The first gear of a small toy drive sits on the 2.0 mm knurled shaft of a brushed motor and turns at about 8,000 rpm, indoors, with a light smear of grease. Measured from the motor's front face, the shaft ends at 9.5 mm, the motor's 6 mm boss at 1.6 mm, and the wheel to be driven lies from 6.1 to 8.1 mm; it has 36 teeth of module 0.5, 20 degrees, with a profile shift of -0.3, and its axis is 11.5 mm away. Motor and gear are fitted together through a 6.6 mm hole, a slipping clutch further on limits the torque here to about 1 mN·m, and we need 200,000 a year.

The centre distance leaves (2 × 11.5 / 0.5) - 36 = 10 teeth. So few teeth are undercut and thin at the root, so I shift them out by 0.3 module, which matches the wheel.

Tooth force is only 1 mN·m / 2.5 mm = 0.4 N. Acetal carries that easily and runs quieter than brass against a plastic wheel. At this volume it is moulded, teeth and bore in one mould half so that they run true.

The tips are 6.2 mm across and pass the 6.6 mm hole. The gear is 5 mm long though the wheel is only 2 mm wide: the extra length is for grip on the shaft, and it covers the wheel on both sides if the motor sits a little high or low.

The bore is 1.9 mm, held to 0.035 mm either way, so the knurl's crests bite about 0.05 mm a side. About 1.1 mm of plastic remains between bore and tooth root. Small lead-ins at both ends let it go on either way round.

The model, in FreeCAD:

```python
"""Motor pinion. Z = 0 is the end that lies flush with the shaft's tip, 9.5 mm from the motor's front face; +Z points to the motor."""

import math
import FreeCAD as App
import Part
from FreeCAD import Vector

SHAFT_D = 2
KNURL_GRIP = 0.1
MODULE = 0.5
PINION = 10
SHIFT = 0.3
BACKLASH = 0.06
PINION_W = 5


def polar(radius, angle):
    return Vector(radius * math.cos(math.radians(angle)), radius * math.sin(math.radians(angle)), 0)


def involute(teeth, module, shift, reach):
    """Points (radius, angle from the tooth's middle) up one flank, at 20 degrees, to so many modules above the pitch circle."""
    pitch, alpha = module * teeth / 2, math.radians(20)
    base, root, tip = pitch * math.cos(alpha), pitch - module * (1.25 - shift), pitch + module * (reach + shift)
    middle = (math.pi / 2 + 2 * shift * math.tan(alpha) - BACKLASH / module) / teeth + math.tan(alpha) - alpha
    start = max(base, root)
    radii = [start + (tip - start) * f for f in (0, 0.2, 0.55, 1)]
    points = []
    for r in radii:
        pressure = math.acos(min(base / r, 1))
        points.append((r, math.degrees(middle - math.tan(pressure) + pressure)))
    return ([(root, points[0][1])] if root < base - 0.05 else []), points


def line(a, b):
    return Part.LineSegment(a, b).toShape()


def spline(points):
    curve = Part.BSplineCurve()
    curve.interpolate(points)
    return curve.toShape()


def spur(teeth):
    """The face of a spur gear with a tooth on +X."""
    under, curve = involute(teeth, MODULE, SHIFT, 0.88)
    edges, low, step = [], (under + curve)[0], 360 / teeth
    for k in range(teeth):
        up, down = [[polar(r, k * step + way * a) for r, a in under + curve] for way in (-1, 1)]
        if under:
            edges.append(line(up[0], up[1]))
        edges.append(spline(up[len(under):]))
        edges.append(line(up[-1], down[-1]))
        edges.append(spline(down[len(under):]))
        if under:
            edges.append(line(down[1], down[0]))
        edges.append(line(down[0], polar(low[0], (k + 1) * step - low[1])))
    return Part.Face(Part.Wire(edges))


def bore(d, z0, z1, lead=0.2):
    """A shaft's hole, with a lead-in at both ends."""
    bottom = Part.makeCone(d / 2 + lead, d / 2, 0.3, Vector(0, 0, z0))
    middle = Part.makeCylinder(d / 2, z1 - z0 - 0.6, Vector(0, 0, z0 + 0.3))
    top = Part.makeCone(d / 2, d / 2 + lead, 0.3, Vector(0, 0, z1 - 0.3))
    return middle.multiFuse([bottom, top])


gear = spur(PINION).extrude(Vector(0, 0, PINION_W))
result = gear.cut(bore(SHAFT_D - KNURL_GRIP, 0, PINION_W)).removeSplitter()
Part.show(result)
```
